- Pumps water through a pool robot and drives it by the jet.
- Datum: end of the motor shaft; "out" is toward the outlet.
- Shaft: 5 mm, with a flat 2 mm from its axis over the last 13.5 mm, and an M2.5 thread in its end.
- Round duct, radius 26.9 mm at the end of the shaft. Water enters through its side up to 10 mm inward of the datum.
- Free length: from a seal housing 19 mm inward to a slanted grille. Its bars are 14 mm out at their nearest; its frame has two flat sides, 23.7 mm from the axis, that begin 10.5 mm out.
- Turns anticlockwise seen from the outlet, at 3,000 rpm. It must move 120 litres a minute outward.
- Torque 0.05 N m, peak 0.14.
- It must come off with one screw, so that hair can be cleared.
- Chlorinated water with fine sand that passes a 0.18 mm mesh.
- Two per robot, so 100,000 a year.

120 litres a minute through the duct, less the hub, is about 0.9 m/s. A pitch of 28 mm at 50 turns a second would give 1.4 m/s without slip, which leaves a fair allowance.

Three blades span 80 degrees each. The 40 degree gaps let a two-part mould open straight along the axis, with no slides. The tip radius is 25.9 mm, 1 mm clear of the duct for shaft play and grit. The blades lie within about 7 mm of the shaft's end, past the side inlets, so they work in the closed part of the duct.

The hub is 11.4 mm across and 16 mm long. Its D-shaped bore takes the last 13 mm of shaft, and a screw through the end holds it. At 0.14 N m, with a 1 mm arm on half the flat, 140 N on 1.5 x 13 mm is 7 MPa on average and 14 at the flat's edge. The bore's draft makes it bear first near the shaft's end; on 4 mm alone the edge would see 47 MPa. Glass-filled PP carries that, stands pool water and keeps the blades stiff at 1.2 mm, measured along the shaft.

The part in build123d (millimetres):

```python
"""Propeller. z points out; z = 0 is the hub's inner end, 13 mm inward of the shaft's end."""

from math import cos, radians, sin, tan
from build123d import *

DRAFT = 1
CUT = Mode.SUBTRACT
SHAFT_D = 5
SHAFT_L = 34
SHAFT_FLAT = 2
SHAFT_TAP = 2.5
COLLAR_H = 7
PROP_AT, PROP_R, PROP_HUB_L, PROP_PITCH, PROP_BLADES, BLADE_SPAN, BLADE_T = 28, 25.9, 16, 28, 3, 80, 1.2


def slope(angle):
    return tan(radians(angle))


def peg(d, z0, z1, draft=DRAFT):
    """A round boss or hole, d across at z0, that narrows toward z1 (or widens, with a negative draft)."""
    far = d - 2 * abs(z1 - z0) * slope(draft)
    base = Plane((0, 0, z0), x_dir=(1, 0, 0), z_dir=(0, 0, z1 - z0))
    return Solid.make_cone(d / 2, far / 2, abs(z1 - z0), base) if draft else Solid.make_cylinder(d / 2, abs(z1 - z0), base)


def polar(radius, angle, z):
    return Vector(radius * cos(angle), radius * sin(angle), z)


def sector(inner, outer, start, end, z):
    arcs = [Edge.make_three_point_arc(*(polar(r, radians(a), z) for a in (start, (start + end) / 2, end))) for r in (inner, outer)]
    return Face(Wire([*arcs, *(Edge.make_line(arcs[0] @ t, arcs[1] @ t) for t in (0, 1))]))


def helicoid(radius, below, above):
    """What lies from below to above the middle of the first blade, within its span. Left-handed: turning forward about z, it throws the water outward."""
    per_mm, start = 360 / PROP_PITCH, PROP_HUB_L - 6 - BLADE_SPAN / 720 * PROP_PITCH
    z0, z1 = start + below - 1, start + BLADE_SPAN / per_mm + above + 1
    first = (z0 - start) * per_mm
    screw = Solid.extrude_linear_with_rotation(sector(3.6, radius + 1, first - above * per_mm, first - below * per_mm, z0), (0, 0, z0), (0, 0, z1 - z0), (z1 - z0) * per_mm)
    return (screw & Solid.extrude(sector(4.2, radius, 0, BLADE_SPAN, z0 - 1), (0, 0, z1 - z0 + 2))).mirror(Plane.XZ)


seat = COLLAR_H + SHAFT_L - PROP_AT
with BuildPart() as propeller:
    add(peg(11.4, 0, PROP_HUB_L, 0.6))
    with PolarLocations(0, PROP_BLADES):
        add(helicoid(PROP_R, -BLADE_T / 2, BLADE_T / 2))
        add(helicoid(7, -PROP_HUB_L, 0) & peg(11.8, 0, PROP_HUB_L, -0.6))  # draws the other way under each blade
    with BuildSketch():
        Circle(SHAFT_D / 2 + 0.19)
        with Locations((SHAFT_FLAT + 0.19, 0)):
            Rectangle(2, SHAFT_D, align=(Align.MIN, Align.CENTER), mode=CUT)
    extrude(amount=seat, taper=0.55, mode=CUT)
    add(peg(SHAFT_TAP + 0.3, seat, PROP_HUB_L, 0), mode=CUT)

result = propeller.part
```
